Close the gear chamber in the prong of a robot's wrist. From the wrist axis, x forward, the prong's flat rim follows a taut band round four circles: radius 85 at (0, 0), 36 at (−362, −32), 40 at (−360, −64) and 64 at (−250, −40). M5 threads lie at (74, 0), (37, 64), (−30, 67), (−120, 46), (−215, 23), (−300, 3), (−380, −28), (−372, −88), (−286, −95), (−195, −89), (−90, −81) and (31, −67). Inside the rim the chamber is five round pockets that run into one another: radius 56 at (0, 0), 49.5 at (−75, −5), (−163, −21) and (−251, −40), and 35 at (−317, −60). A 0.8 mm gasket lies on the rim. Three gear pins end flush with the rim and must not creep out. Grease goes in and out through two M6 ports in your part, far apart. The wrist must survive immersion, IP67, and be light. Each robot has two chambers, and 400 robots are built a year.

The rim gives the outline, so what I choose is thickness, material and ports. A cover that seals grease in and water out must stay flat between screws, which stand up to 122 mm apart. Sheet of 6 mm does that by judgement, to be proved by immersion. It also gives the M6 ports six full turns of thread without bosses. 5052-H32 keeps it at a third of steel's weight.

The blank is laser cut with twelve 5.5 mm holes, then tapped at (30, 28) and (−296, −46), near the two ends of the chamber, so that fresh grease pushes the old along the whole train. The inner face is plain and lies 0.8 mm above the pins, which can creep no further than that. The cut edges are broken and the cover is powder coated.

The model, in CadQuery:

```python
"""Side cover."""

import math
import cadquery as cq

CLEAR = {3: 3.4, 4: 4.5, 5: 5.5, 6: 6.6, 8: 9, 10: 11, 12: 13.5, 16: 17.5, 20: 22}


def polar(radius, angle, about=(0, 0)):
    return about[0] + radius * math.cos(math.radians(angle)), about[1] + radius * math.sin(math.radians(angle))


PRONG_OUTLINE = [(0, 0, 85), (-362, -32, 36), (-360, -64, 40), (-250, -40, 64)]
COVER_SHEET = 6
COVER_THREADS = [polar(74, 0), polar(74, 60), (-30, 67), (-120, 46), (-215, 23), (-300, 3), (-380, -28),
                 (-372, -88), (-286, -95), (-195, -89), (-90, -81), polar(74, -65)]
COVER_GREASE = [(30, 28), (-296, -46)]


def belt(circles):
    """The outline of a taut band round circles (x, y, radius), listed anticlockwise."""
    spans = list(zip(circles, circles[1:] + circles[:1]))
    normals = [math.degrees(math.atan2(v - y, u - x) - math.acos((r - s) / math.hypot(u - x, v - y)))
               for (x, y, r), (u, v, s) in spans]
    x, y, r = circles[0]
    outline = cq.Workplane("XY").moveTo(*polar(r, normals[-1], (x, y)))
    for ((x, y, r), (u, v, s)), before, after in zip(spans, normals[-1:] + normals, normals):
        sweep = (after - before) % 360
        outline = (
            outline
            .threePointArc(polar(r, before + sweep / 2, (x, y)), polar(r, after, (x, y)))
            .lineTo(*polar(s, after, (u, v)))
        )
    return outline.close()


cover = (
    belt(PRONG_OUTLINE)
    .extrude(COVER_SHEET)
    .faces(">Z")
    .workplane(origin=(0, 0, COVER_SHEET))
    .pushPoints(COVER_THREADS)
    .hole(CLEAR[5])
    .faces(">Z")
    .workplane(origin=(0, 0, COVER_SHEET))
    .pushPoints(COVER_GREASE)
    .hole(6)
)

result = cover
```
